A folding seat on a wheeled walker swings on two struts, and this piece holds one strut's pivot under the side frame. From the pivot axis, the frame tube's flat underside lies 21 mm up; the tube is 35 mm wide. The 16 mm shaft turns in a plain bush, 18 mm outside and 10 mm long with its 1 mm flange. A 6 mm dowel, 8.5 mm ahead and 25.4 mm below the axis, stops the folded crank. An M16 × 1.5 index plunger, 6.1 mm behind and 43.6 mm below, locks the seat with up to 1.2 kN across its pin; only the left side has one, but both sides should use the same piece. Use is indoors, and 100 are needed a year.

Everything here lies in one plane, so a flat plate does the job: S235, laser-cut and welded by its top edge to the tube. It is 10 mm thick, which holds the bush's 9 mm sleeve and gives the plunger's fine thread more than six turns.

The plate is 56 mm wide and runs from 21 mm above the axis to 58 mm below it. That leaves 6.4 mm of steel under the plunger's thread. The lower corners are rounded to 8 mm.

The laser cannot hold a press fit, so the 18 mm bush seat and the dowel's hole, 0.02 mm under size, are reamed afterwards. The plunger's hole is tapped. Both sides get this thread, and on the right it stays empty, which saves a second drawing.

The model, in FreeCAD:

```python
"""Pivot bracket."""

import FreeCAD as App
import Part
from FreeCAD import Vector
from math import cos, radians, sin

Z = Vector(0, 0, 1)
PRESS = 0.02
FRAME = 35
FRAME_TOP = 418
PIVOT_Z = 362
STRUT_LEAN = 8
SHAFT_D = 16
BRACKET_T = 10
BRACKET_W = 56
BRACKET_DROP = 58
CRANK_W = 18
CRANK_STOP = 24
CRANK_STOP_D = 6
LOCK_R = 44
LOCK_D = 16


def drill(shape, x, y, d):
    return shape.cut(Part.makeCylinder(d / 2, BRACKET_T, Vector(x, y, -BRACKET_T / 2), Z))


def crank_stop():
    """Where the pin stands that the folded crank rests against, from the pivot."""
    at = App.Rotation(Z, STRUT_LEAN).multVec(Vector(-(CRANK_W + CRANK_STOP_D) / 2, -CRANK_STOP, 0))
    return at.x, at.y


bracket = Part.makeBox(
    BRACKET_W,
    BRACKET_DROP + FRAME_TOP - FRAME - PIVOT_Z,
    BRACKET_T,
    Vector(-BRACKET_W / 2, -BRACKET_DROP, -BRACKET_T / 2),
)
lower_corners = [
    e for e in bracket.Edges
    if abs(e.CenterOfMass.z) < 1e-3 and abs(e.CenterOfMass.y + BRACKET_DROP) < 1e-3
]
bracket = bracket.makeFillet(8, lower_corners)

lock_angle = radians(STRUT_LEAN - 90)
bracket = drill(bracket, 0, 0, SHAFT_D + 2)
bracket = drill(bracket, *crank_stop(), CRANK_STOP_D - PRESS)
bracket = drill(bracket, LOCK_R * cos(lock_angle), LOCK_R * sin(lock_angle), LOCK_D)

result = bracket
Part.show(result)
```
